Design the hand lever that pulls a server tray onto its rear connectors, pushes it off them again, and locks it. The datum is the pivot axis at the tray wall's outer face.

- Pivot: shoulder 6 mm in diameter, 3.1 mm long, shared with a thin wave washer.
- Fixed chassis pin, 6 mm in diameter: 16 mm straight below the pivot when the tray is home. Its tip ends 0.3 mm from the wall; a wider collar begins 3.3 mm from the wall.
- Stop pin on the tray, 7.1 mm in diameter: 21.9 mm above and 1.9 mm in front of the pivot.
- Rack ear: front face 18 mm in front of the pivot, with an M4 thread 81.5 mm above it and 18.5 mm outboard of the wall. A captive thumb screw on the lever enters this thread.
- The lever must be clear of the chassis pin when lowered by 50°.
- Hand force up to 100 N.
- Two a server, 4,000 a year.

The pin's collar leaves 3.3 mm beside the wall, so the lever is a flat 2.5 mm blade of DC01 steel, laser-cut, folded and nickel-plated.

Its lower end is a fork. The claw stands 0.2 mm behind the pin and draws the tray in as the lever rises. Past 50° of lowering, the horn on the other side pushes the tray out. A curved slot round the stop pin ends the swing at 62°.

The grip reaches 90 mm above the pivot, so 100 N becomes 100 x 90 / 16 = 560 N at the claw. The claw is 10.3 mm deep and loaded about 5 mm from its root, which gives some 65 MPa in bending.

A tab folded outward lies on the ear's face and carries the thumb screw's ferrule in a 6.4 mm hole. The front edge is folded out by 30° as a lip for the fingers.

The part in OpenSCAD (millimetres):

```openscad
// Left lever. Its claw draws the tray in behind the ear's pin; past 50° of lowering the horn pushes it out.
// The finished lever has its pivot, at the wall's outer face, on x = -214, y = 10, z = 28; y runs to the rear and z up.

$fn = 96;
eps = 0.01;

T = 1.2; // structural sheet
RACK_W = 482.6; // rack 19
RACK_HOLES = 465.1;
U = 44.45;
PANEL_H = 10 * U - 0.8;
RACK_MID = PANEL_H / 2 - T;
EAR_Y = -8;
TRAY_X = 214;
PIVOT_Y = 10;
PIVOT_Z = 28;
LEVER_T = 2.5; // every inside bend radius is one thickness
LEVER_SWING = 62;
STOP_R = 22;
STOP_ANGLE = 95;
STOP_D = 7.1;
THUMB_Z = RACK_MID - 2.5 * U;
FERRULE_HOLE = 6.4;

function arc(centre, r, start, end) =
    let (n = ceil(abs(end - start) * $fn / 360))
    [for (i = [0:n])
        let (a = start + (end - start) * i / n)
        centre + r * [cos(a), sin(a)]];

// Folded sheet: the two ends of its outside and of its inside, and the bend's centre and angles.
module bent(span, face, back, centre, angles, t) {
    translate([0, 0, span[0]])
        linear_extrude(span[1] - span[0])
            polygon(concat(
                [face[0]],
                arc(centre, 2 * t, angles[0], angles[1]),
                [face[1], back[1]],
                arc(centre, t, angles[1], angles[0]),
                [back[0]]
            ));
}

// A lever's eye, and the slot whose ends meet its stop pin.
module pivot_holes(pivot, angle, swing) {
    r = (STOP_D + 0.2) / 2;
    start = angle - swing;

    translate(pivot) {
        circle(d = 6.2);
        polygon(concat(
            arc([0, 0], STOP_R + r, start, angle),
            arc([0, 0], STOP_R - r, angle, start)
        ));
        for (a = [start, angle])
            rotate(a) translate([STOP_R, 0]) circle(r);
    }
}

inner = TRAY_X;
outer = TRAY_X + LEVER_T;
tab_y = EAR_Y;
lip_y = -30;
edge = tab_y - 2 * LEVER_T;
top = THUMB_Z + 9;
over = 5; // the outline runs past the top, where it is cut off with sharp corners
fork = [[27, 3], [13.5, -12], [13.5, -21], [3.2, -21], [3.2, -11], [-3, -9.5], [-9.7, -4], [-16.6, -9.8], [-24, -2]];
head = [[-14, 30], [0, 30], [15, 26], [26, 15]];
outline = concat(
    [for (p = fork) [PIVOT_Y, PIVOT_Z] + p],
    [[lip_y + 3, 42], [lip_y + 3, top + over], [edge, top + over], [edge, 62]],
    [for (p = head) [PIVOT_Y, PIVOT_Z] + p]
);
corner_r = 1.2;

module plate() {
    translate([inner, 0, 0])
        rotate([90, 0, 90])
            linear_extrude(LEVER_T)
                difference() {
                    offset(r = -corner_r) offset(r = 2 * corner_r) offset(delta = -corner_r)
                        polygon(outline);
                    translate([lip_y, top]) square([edge - lip_y + 3, 2 * over]);
                    // slot
                    translate([-20, 76])
                        hull()
                            for (z = [-15, 15])
                                translate([0, z]) circle(d = 4);
                    pivot_holes([PIVOT_Y, PIVOT_Z], STOP_ANGLE, LEVER_SWING);
                }
}

module tab() {
    bent(
        [top - 18, top],
        [[RACK_W / 2 - 1, tab_y], [inner, edge - 1]],
        [[RACK_W / 2 - 1, tab_y - LEVER_T], [outer, edge - 1]],
        [inner + 2 * LEVER_T, tab_y - 2 * LEVER_T],
        [90, 180],
        LEVER_T
    );
}

lip_end = [inner + 9 * sin(30), lip_y - 9 * cos(30)];

module lip() {
    bent(
        [60, top],
        [[inner, lip_y + 6], lip_end],
        [[outer, lip_y + 6], lip_end + LEVER_T * [cos(30), sin(30)]],
        [inner + 2 * LEVER_T, lip_y + 2 * LEVER_T * tan(15)],
        [180, 210],
        LEVER_T
    );
}

module ferrule_hole() {
    translate([RACK_HOLES / 2, EAR_Y - LEVER_T / 2, THUMB_Z])
        rotate([90, 0, 0])
            cylinder(d = FERRULE_HOLE, h = LEVER_T + 2 * eps, center = true);
}

module lever() {
    difference() {
        union() {
            plate();
            tab();
            lip();
        }
        ferrule_hole();
    }
}

mirror([1, 0, 0]) lever();
```
